This plate is the frame's half of the joint that carries one complete wheel corner of a field robot. A corner must come off and go back without realignment.

Datum: on the joint face, midway between the two dowels, 1 mm above the plate's centre; y along the robot, z up.
- The corner's end plate has M10 threads at y ±60, z ±38, and takes two 10 x 20 mm dowels at y ±60, z 0, half their length in each plate. Its hole at y 60 is round; the one at y -60 is a slot along y, so that the dowels' spacing need not be exact.
- Behind, an 8 mm web is welded on, from z -54 to 27. An 8 mm top plate is welded over the upper edge at z 56.
- A small cable eye is welded to one side edge.

A skidding wheel turns the joint in its own plane with 810 N m; a bump pushes the wheel up and pulls at the joint's lower edge with 780 N m. Welding will pull the plate out of true. Eight a year.

Screws in clearance holes would hold 810 N m by friction alone and don't locate the corner, so the dowels carry it: 810 / 0.12 m = 6.8 kN each. Over 10 mm of dowel in the plate that presses with 68 MPa, easy for S355. The four 11 mm holes leave the M10 screws only to clamp and to resist the bump, about 4.1 kN in each lower screw with the upper edge as the pivot.

The plate is 152 x 114 mm and 14 mm thick, laser cut from stock 1 mm thicker. Once it is welded to web and top plate, that millimetre is faced off, which removes the distortion. The two dowel holes are reamed last, to 9.98 mm, so that the dowels stay in this half when the corner comes off.

The joint face stays bare, and so does a circle of 18 mm round each screw hole on the back, where the head bears, because a coat of powder between clamped faces would creep and loosen the screws. The rest is coated.

CAD program (CadQuery, mm):

```python
"""Head plate. z counts from the ground and x from the plate's back: the brief's datum is at (14, 0, 718)."""

import cadquery as cq

CLEAR = {3: 3.4, 4: 4.5, 5: 5.5, 6: 6.6, 8: 9, 10: 11, 12: 13.5}
PRESS = 0.02


def grid(dx, dy, x=0, y=0):
    return [(x + a * dx / 2, y + b * dy / 2) for a in (-1, 1) for b in (-1, 1)]


HEAD_W = 152
HEAD_Z = 660
HEAD_T = 14
POD_BOLTS, POD_DOWELS = grid(120, 76, y=718), [(60, 718), (-60, 718)]  # the dowels locate the corner and carry the wheel's 810 N m, 6.8 kN each
LEG_DOWEL = (10, 20)
STRUT_TOP = 774


def joint_plate(low, high, t, hole):
    return (
        cq.Workplane("YZ")
        .moveTo(0, (low + high) / 2)
        .rect(HEAD_W, high - low)
        .extrude(t)
        .edges("|X")
        .fillet(2)
        .pushPoints(POD_BOLTS)
        .circle(hole / 2)
        .cutBlind(t)
    )


plate = (
    joint_plate(HEAD_Z, STRUT_TOP, HEAD_T, CLEAR[10])
    .pushPoints(POD_DOWELS)
    .circle((LEG_DOWEL[0] - PRESS) / 2)
    .cutBlind(HEAD_T)
)

result = plate
```
